- Lets a finger re-latch a tripped overload relay. While pressed, it must itself hold the control contact open.
- Datum: x from the stem's middle, y from the case's back joint (front towards -y), z from the underside.
- Case: front wall's inner face at y -18; top at z 70.5; stem slot 3.7 mm wide at the joint and 3.4 mm at its front; a ceiling at z 61.7 beside the stem can stop upward travel. A well for the finger pad, open to the front and top, is clear from x -5.3 to 7 and back to y -13.8; its floor is at z 64.
- Plunger: its top is at z 30.9 when tripped and must be pushed to z 27.1.
- Contact leaf: crosses the stem's path at y -14.5, z 28 to 31, and must be pushed towards +y.
- Return spring: outside 4 mm, inside 3.2 mm, on a seat at x 4.1, y -15.6, z 47; 11 mm long at rest.
- Push: 8.4 N from the springs, plus friction.
- Red, flame-retardant; 50,000 a year.

A finger pad, stem, cam and spring seat combine in one moulding of red, flame-retardant PA6 with 30 % glass. The mould parts through the spring peg.

- The stem is 3 mm wide, which leaves about 0.2 mm a side at the front of the slot. Its front runs 0.25 mm behind the case wall.
- The nose rests at z 31.1, 0.2 mm above the tripped plunger. A 4 mm push brings it to z 27.1.
- The nose slopes from y -15 to -13 over 2 mm of height. As it goes down, the slope pushes the leaf from y -14.5 to -13, so the contact stays open for as long as the button is held.
- A lug at the side has its underside at z 58, 11 mm above the spring's seat. A 2.8 mm peg keeps the spring in place, and the lug's top meets the ceiling as the upper stop.
- The pad is 6.5 mm wide and stands 8 mm above the case, so 4 mm remains when fully pressed.

CAD program (build123d, mm):

```python
"""Reset button. Its nose holds the contact open while it pushes the plunger home. Origin: the stem's middle in x, the case's back joint in y, the case's underside in z."""

from build123d import *

DRAFT = 1
CUT = Mode.SUBTRACT
CASE_H = 70.5
FRONT = -20.5
WALL = 2.5
INNER = FRONT + WALL
CONTROL = [(26.5, 46.5), (33, 23.5)]  # terminals 95 and 96: x, underside
CONTROL_TIP_UP = 6
BUTTON_X = 40.5
BUTTON_TOP = 78.5
WELL_Z = 64
BUTTON_SPRING = (44.6, -15.6, 47)
CAM_Y = -13
SPRING_PEG = 2.8
TRIP_TIP_Z = CONTROL[1][1] + CONTROL_TIP_UP
RELAY_SPRING = (0.4, 4, 11, 17, 11)


def pm(half, middle=0):
    return middle - half, middle + half


def drafted(outline, span, axis="z", mode=Mode.ADD, draft=DRAFT):
    """Extrudes an outline along an axis from span[0] to span[1], narrowing by the draft."""
    plane, way = {"x": (Plane.YZ, 1), "y": (Plane.XZ, -1), "z": (Plane.XY, 1)}[axis]
    start, end = (way * s for s in span)
    face = outline.faces()[0]
    solid = Solid.extrude_taper(face, (0, 0, abs(end - start)), draft) if draft else Solid.extrude(face, (0, 0, abs(end - start)))
    return add(plane * Pos(0, 0, start) * (solid if end > start else solid.mirror(Plane.XY)), mode=mode)


def block(x, y, z, axis="z", r=0, mode=Mode.ADD, draft=DRAFT):
    """A drafted block between limits; it is widest at the first limit on its axis."""
    span, u, v = {"x": (x, y, z), "y": (y, x, z), "z": (z, x, y)}[axis]
    return prism([(u[0], v[0]), (u[1], v[0]), (u[1], v[1]), (u[0], v[1])], span, axis, r, mode, draft)


def box(x, y, z, axis="z", r=0, mode=Mode.ADD):
    return block(x, y, z, axis, r, mode, draft=0)


def prism(points, span, axis="z", r=0, mode=Mode.ADD, draft=DRAFT):
    anticlockwise = sum(a[0] * b[1] - a[1] * b[0] for a, b in zip(points, points[1:] + points[:1])) > 0
    with BuildSketch() as outline:
        Polygon(*(points if anticlockwise else points[::-1]), align=None)
        if r:
            fillet(outline.vertices(), r)
    return drafted(outline.sketch, span, axis, mode, draft)


def boss(at, d, span, axis="z", mode=Mode.ADD, draft=DRAFT):
    with BuildSketch() as outline:
        with Locations(at):
            Circle(d / 2)
    return drafted(outline.sketch, span, axis, mode, draft)


front, nose, lug = INNER + 0.25, TRIP_TIP_Z + 1.6, BUTTON_SPRING[2] + RELAY_SPRING[4]
with BuildPart() as button:
    prism([(front, nose), (CAM_Y - 2, nose), (CAM_Y, nose + 2), (CAM_Y, 43), (-14, 44), (-14, BUTTON_TOP - 1), (front, BUTTON_TOP - 1)], pm(1.5), "x", draft=0)
    box((-5, 1.5), (-18.3, -14), (CASE_H + 0.3, BUTTON_TOP), "y", r=0.6)
    box((-3.5, 0.5), (-18.3, -18), (CASE_H - 3, BUTTON_TOP - 2), "y", r=1.9, mode=CUT)  # arched flute
    box((1.5, 6.2), (front, -14), (lug, WELL_Z - 2.3))  # spring seat and upper stop
    boss((BUTTON_SPRING[0] - BUTTON_X, BUTTON_SPRING[1]), SPRING_PEG, (lug, lug - 5), draft=0)

result = button.part
```
